A robot mower climbs 20 degree lawns on two driven wheels, and we need the tread for them: 40,000 a year. The wheel's hub is a moulding in glass-filled polypropylene. Its rim is 40 mm wide, 91.9 mm in radius at the inner edge and 91.2 mm at the outer edge. The axle runs 101 mm above the ground, so that is the outer radius.

Each wheel carries about 31 N, or 93 N when the whole mower tips onto it, and drives with up to 6 N m. The tread must grip wet grass without tearing the turf, must not creep on the rim, and lives in sun, mud and clippings.

The drive force at the ground is 6 / 0.101 = 59 N, and nothing may slip between tread and rim. I mould a thermoplastic elastomer straight over the hub, since a grade made for polypropylene bonds to it in the mould. Lips of about 1.5 mm also wrap both edges of the rim.

The band is about 4 mm thick and crowned, with a radius of 95.5 mm in the middle. From it stand two rows of 16 lugs, 5.5 mm high, which reach the 101 mm radius. The rows are staggered, so a new lug meets the ground every 20 mm and the wheel runs more evenly than with lugs right across.

Each lug is up to 4.8 mm wide at its top and about 8 mm at its root, which stiffens it against the drive force. The mould parts between the two rows and opens along the axle, so each lug also tapers from the middle of the tread to its edge, by 0.4 mm a side and 0.4 mm in height. That is a draft of about 1 degree, and lets it leave the mould.

The part in build123d (millimetres):

```python
"""Tyre."""

import functools
import math
from build123d import *

WALL = 3
BOSS_D = 7
BOSS_DRAFT = 0.6
WHEEL_R, TREAD_R, RIM_R, WHEEL_X, WHEEL_W, LUGS = 101, 95.5, 91.5, 151, 43, 16
WHEEL_FACE = [(0, 42), (14, 42), (61, 47), (RIM_R, 41.5)]
UNIT_X = 128.5
AXLE_END = 57.5


def tan(degrees):
    return math.tan(math.radians(degrees))


def peg(x, y, z0, z1, d0, d1=None):
    """A cylinder or cone that is d0 across at height z0 and d1 at z1."""
    (low, below), (high, above) = sorted([(z0, d0), (z1, d0 if d1 is None else d1)])
    foot = Plane(origin=(x, y, low))
    return Solid.make_cylinder(below / 2, high - low, foot) if below == above else Solid.make_cone(below / 2, above / 2, high - low, foot)


def boss(x, y, root, tip, d=BOSS_D):
    """A drafted boss, or a cored hole, that is d across at its tip."""
    return peg(x, y, root, tip, d + 2 * abs(tip - root) * tan(BOSS_DRAFT), d)


def turned(profile):
    """A solid of revolution about z from points (radius, z)."""
    return Solid.revolve(Face(Wire.make_polygon([(r, 0, z) for r, z in profile])), 360, Axis.Z)


SOCKET_END = UNIT_X + AXLE_END - WHEEL_X


def wheel_dome(lift, floor):
    """All that lies under the wheel's outer face, raised by lift."""
    return turned([(0, floor), (RIM_R + 2, floor), (RIM_R + 2, WHEEL_FACE[-1][1] + lift), *((r, z + lift) for r, z in reversed(WHEEL_FACE))])


@functools.cache
def hub_form(t):
    """The wheel's hub as one solid, t inside its skin. Its axis is z, pointing outward."""
    with BuildPart() as form:
        add(peg(0, 0, 1.5 - t, 50, 2 * (RIM_R + 0.4 - t), 2 * (RIM_R - 0.4 - t)))
        add(wheel_dome(-t, -5), mode=Mode.INTERSECT)
        add(boss(0, 0, 50, SOCKET_END + WALL - t, 13 + 2 * t), mode=Mode.SUBTRACT)
    return form.part


middle = WHEEL_W / 2
with BuildPart() as tyre:
    add(turned([(RIM_R - 2, 0), (TREAD_R - 1.8, 0), (TREAD_R - 0.8, 1), (TREAD_R, middle), (TREAD_R - 0.8, WHEEL_W - 1), (TREAD_R - 1.8, WHEEL_W), (RIM_R - 2, WHEEL_W)]))
    for end, start in ((0.6, 180 / LUGS), (WHEEL_W - 0.6, 0)):  # two staggered rows of lugs
        sections = [Wire.make_polygon([(TREAD_R - 2, -w - 2.4, z), (top, -w, z), (top, w, z), (TREAD_R - 2, w + 2.4, z)]) for z, top, w in ((middle, WHEEL_R, 2.4), (end, WHEEL_R - 0.4, 2))]
        with PolarLocations(0, LUGS, start):
            add(Solid.make_loft(sections, ruled=True))
    add(hub_form(0), mode=Mode.SUBTRACT)

result = tyre.part
```
